The dispenser's tower is a shell with a hood that juts forward over the plates. This is its left wall, 60 a year. Datum: bench under the base's middle; x right, y back.

Outer face at x −145. In the hood, above z 207, it meets the next wall at y −20. The roof's underside is at 302.5 behind y 71.6 and falls forward at 27°. Below the hood a moving tray sweeps out to y 80. A front panel ends at x −130.5, y 84. The rear panel lies on y 285 and screws to M3 clinch nuts (4.2 shank) at x −122, z 22, 153 and 284. A post inside, set against the wall, takes flush M3 screws at y 188, z 28 and 281. A circuit board, 140 x 130, mounts inside at y 175, z 190, on six M3 studs welded to the wall. Half of a 50 N push on the screen comes through here, 75 mm ahead of the tower. Hands touch the edges.

One sheet can be both tower side and hood cheek, so only the hood's front edge and top need welded seams. I use 5052 at 2.5 mm: it bends and welds well, and a flush M3 head sinks 1.7 mm into it. The push on the screen is no problem: 25 N x 75 mm on a cheek 95 high gives 0.5 MPa.

Below the hood the sheet starts at y 83, 3 mm behind the tray. A 14 mm return there stiffens the edge and meets the front panel with a 0.5 mm gap. A 1.5 mm slit above the return lets it bend without tearing the hood cheek.

At the back a 30 mm return, bent at R10, gives the rear panel a face to lie on and room for the three nuts. The top edge is cut to the roof's slope, so the roof lies on it for welding. Bare edges are broken by 0.3 mm. The middle stays flat for the circuit board.

The part in CadQuery (millimetres):

```python
"""Left wall."""

import math
import cadquery as cq

CLEAR = {3: 3.4, 4: 4.5, 5: 5.5}  # clearance holes for metric screws
CLINCH = {3: (4.2, 6.3, 1.5), 4: (5.4, 7.9, 2)}  # self-clinching nuts: shank, body, height
SINK_D = 6.8  # countersink for ISO 10642 M3
SKIN_T = 2.5
EDGE_BREAK = 0.3  # brushed off the covers' cut edges where a hand meets them
FOOT_H = 3
TOWER_HALF, TOWER_FRONT, TOWER_BACK, TOWER_TOP = 145, 83, 285, 305
HOOD_Z, CREASE_Y, SLOPE = 207, 71, 27
BACK_R = 10
CREASE_R = 8
FRONT_RETURN, BACK_RETURN = 14, 30
SEAM_Y = -20  # the walls' weld, on the left cheek
SIN, COS, TAN = (f(math.radians(SLOPE)) for f in (math.sin, math.cos, math.tan))
BACK_NUTS = [(-122, TOWER_BACK, z) for z in (22, 153, 284)]
SIDE_Y, SIDE_SCREWS_Z = 188, (28, 281)


def under_roof(y):
    """The height of the sloping roof's underside."""
    return TOWER_TOP - (CREASE_Y - y) * TAN - SKIN_T / COS


x, top, r = -TOWER_HALF, TOWER_TOP - SKIN_T, 2 * SKIN_T
inside = x + SKIN_T
relief_y, relief_z = TOWER_FRONT + r + 1.5, HOOD_Z - 1.5
front_end, back_end = x + FRONT_RETURN, x + BACK_RETURN

# the side with its cheek and back return
wall = (
    cq.Workplane("XY", origin=(0, 0, FOOT_H))
    .moveTo(x, SEAM_Y)
    .lineTo(x, TOWER_BACK - BACK_R)
    .tangentArcPoint((x + BACK_R, TOWER_BACK), relative=False)
    .lineTo(back_end, TOWER_BACK)
    .lineTo(back_end, TOWER_BACK - SKIN_T)
    .lineTo(x + BACK_R, TOWER_BACK - SKIN_T)
    .tangentArcPoint((inside, TOWER_BACK - BACK_R), relative=False)
    .lineTo(inside, SEAM_Y)
    .close()
    .extrude(TOWER_TOP - FOOT_H)
)

# open below the cheek
wall = wall.cut(
    cq.Workplane("XY")
    .box(10, relief_y - SEAM_Y + 5, HOOD_Z, centered=(True, False, False))
    .translate((x, SEAM_Y - 5, 0))
)

# the front return
front = (
    cq.Workplane("XY", origin=(0, 0, FOOT_H))
    .moveTo(front_end, TOWER_FRONT)
    .lineTo(x + r, TOWER_FRONT)
    .tangentArcPoint((x, TOWER_FRONT + r), relative=False)
    .lineTo(x, relief_y)
    .lineTo(inside, relief_y)
    .lineTo(inside, TOWER_FRONT + r)
    .tangentArcPoint((x + r, TOWER_FRONT + SKIN_T), relative=False)
    .lineTo(front_end, TOWER_FRONT + SKIN_T)
    .close()
    .extrude(relief_z - FOOT_H)  # the slit above it is a bend relief
)
wall = wall.union(front)

# the top follows the roof's underside
half_bend = math.tan(math.radians(SLOPE / 2))
crease = CREASE_Y + SKIN_T * half_bend
tangent = (CREASE_R - SKIN_T) * half_bend
roof = (
    cq.Workplane("YZ")
    .moveTo(SEAM_Y - 5, under_roof(SEAM_Y - 5))
    .lineTo(crease - tangent * COS, top - tangent * SIN)
    .tangentArcPoint((crease + tangent, top), relative=False)
    .lineTo(TOWER_BACK + 5, top)
    .lineTo(TOWER_BACK + 5, TOWER_TOP + 5)
    .lineTo(SEAM_Y - 5, TOWER_TOP + 5)
    .close()
    .extrude(-TOWER_HALF - 5)
)
wall = wall.cut(roof)

# side screws and back nuts
side = cq.Plane(origin=(x, 0, 0), xDir=(0, 0, 1), normal=(-1, 0, 0))
wall = (
    wall.copyWorkplane(cq.Workplane(side))
    .pushPoints([(z, SIDE_Y) for z in SIDE_SCREWS_Z])
    .cskHole(CLEAR[3], SINK_D, 90)
)
wall = (
    wall.copyWorkplane(cq.Workplane("ZX", origin=(0, TOWER_BACK, 0)))
    .pushPoints([(nut[2], nut[0]) for nut in BACK_NUTS])
    .hole(CLINCH[3][0])
)


def unwelded(edge):
    """A wall's top edge and its seam in the left cheek are welded; all its other edges lie bare."""
    c = edge.Center()
    level = any(abs(c.z - z) < 0.01 for z in (FOOT_H, relief_z, HOOD_Z))
    upright = any(abs(c.x - end) < 0.01 for end in (front_end, back_end)) or abs(c.y - relief_y) < 0.01
    across = abs(edge.Length() - SKIN_T) < 0.01  # runs through the sheet's thickness
    return (level or upright) and not across


result = wall.edges().filter(unwelded).chamfer(EDGE_BREAK)
```
